A spray nozzle hangs under a drone's arm and has to come off for cleaning. Design the clamp that joins it to its bracket.

Take the nozzle's axis and its top face as datum. The body is 43 mm across and smooth for the first 22 mm down; cooling fins begin there. The inlet valve stands on the top face, so stay below it. The bracket ends in a fork on the inboard side: two cheeks with 18 mm between them, from 26 to 45 mm off the axis and from 2 to 22 mm below the top face. An M5 bolt crosses the fork 36 mm off the axis and 12 mm down.

The nozzle weighs 0.33 kg; allow 10 g in any direction, or 32 N. It is wetted with pesticide and stands in the sun. One small screw should free the nozzle. Yearly need: 300.

A split ring with a tongue does both jobs. The ring is 19 mm high, which fits on the smooth part of the body between the top face and the fins. Its wall is 3 mm, thin enough to close when the 2 mm slit is drawn together.

The tongue fills the 18 mm fork, so the M5 bolt clamps cheeks and tongue without bending the cheeks inward.

The slit faces away from the bracket, where a screwdriver has room. Two ears there take one M3 screw, 30 mm off the axis. It needs little force: at 200 N the ring's closed back pulls at least as hard as the screw, so each half is pressed on with 400 N or more. With a friction of 0.2, the two halves already hold 160 N against the 32 N asked. More would only press the screw's head into the plastic.

I chose black, UV-stabilised PA12, which stands both the sunlight and the pesticide. ASA would meet only the first need. Many concentrates carry aromatic solvents, which crack ASA under a steady pull like this clamp's, and a cracked ring drops the nozzle. The collar is printed and lies flat in the printer, so that the layers run round the ring. The hoop tension of the clamp then pulls along the layers and not across them. PA12 slowly creeps under that pull, but the grip of 160 N may fall to a fifth before it is down to the 32 N asked, and the screw is tightened afresh after each cleaning.

The model, in build123d:

```python
"""Nozzle collar, printed flat in black, UV-stabilised PA12. x points away from the bracket and z up; the nozzle's axis stands at x = 55, its top face at z = -201."""

from typing import NamedTuple
from build123d import *

class Drilling(NamedTuple):
    """A hole from its mouth. tap is the thread's size, thread its length; fit marks a reamed hole, blind one that ends in the drill's point."""

    at: tuple
    along: tuple
    d: float
    depth: float
    tap: int = 0
    thread: float = 0
    fit: bool = False
    blind: bool = False


AFT = (0, 1, 0)
CLEAR = {3: 3.4, 4: 4.5, 5: 5.5, 6: 6.6, 8: 8.4}
SLIT = 2
STALK_W = 28
STALK_CHEEK = 5
STALK_FOOT = (10, 29, -203)
STALK_BOLT = (19, -213)
NOZZLE_X = 55
NOZZLE_D = 43
COLLAR_Z, COLLAR_WALL, COLLAR_EAR = (-204, -223), 3, 30


def outline(*points):
    """A closed sketch through (x, y) or (x, y, corner radius)."""
    with BuildSketch() as sketch:
        turn = sum(a[0] * b[1] - a[1] * b[0] for a, b in zip(points, points[1:] + points[:1]))
        Polygon(*[p[:2] for p in (points if turn > 0 else points[::-1])], align=None)
        for x, y, radius in (p for p in points if len(p) > 2):
            fillet(sketch.vertices().sort_by_distance((x, y, 0))[0], radius)
    return sketch.sketch


def cylinder(d, start, end):
    run = Vector(end) - Vector(start)
    return Solid.make_cylinder(d / 2, run.length, Plane(start, z_dir=run))


def drill(holes):
    """Cuts holes; a thread is drawn plain, at its major diameter."""
    for sizes in ([(hole, hole.d, hole.depth) for hole in holes], [(hole, hole.tap, hole.thread) for hole in holes if hole.tap]):
        cuts = [cylinder(d, Vector(hole.at) - Vector(hole.along) * 0.5, Vector(hole.at) + Vector(hole.along) * depth) for hole, d, depth in sizes]
        if cuts:
            add(cuts, mode=Mode.SUBTRACT)


with BuildPart() as collar:
    with BuildSketch(Plane.XY.offset(COLLAR_Z[1])):
        add(outline(*[(x, a * (STALK_W / 2 - STALK_CHEEK), 2) for x, a in ((STALK_FOOT[0], -1), (NOZZLE_X, -1), (NOZZLE_X, 1), (STALK_FOOT[0], 1))]))
        with Locations((NOZZLE_X, 0)):
            Circle(NOZZLE_D / 2 + COLLAR_WALL)
            RectangleRounded(COLLAR_EAR + 5, 12, 2, align=(Align.MIN, Align.CENTER))
            Circle(NOZZLE_D / 2, mode=Mode.SUBTRACT)
            Rectangle(2 * COLLAR_EAR, SLIT, align=(Align.MIN, Align.CENTER), mode=Mode.SUBTRACT)
    extrude(amount=COLLAR_Z[0] - COLLAR_Z[1])
    drill([Drilling((x, -STALK_W / 2, STALK_BOLT[1]), AFT, CLEAR[size], STALK_W) for x, size in ((STALK_BOLT[0], 5), (NOZZLE_X + COLLAR_EAR, 3))])

result = collar.part
```
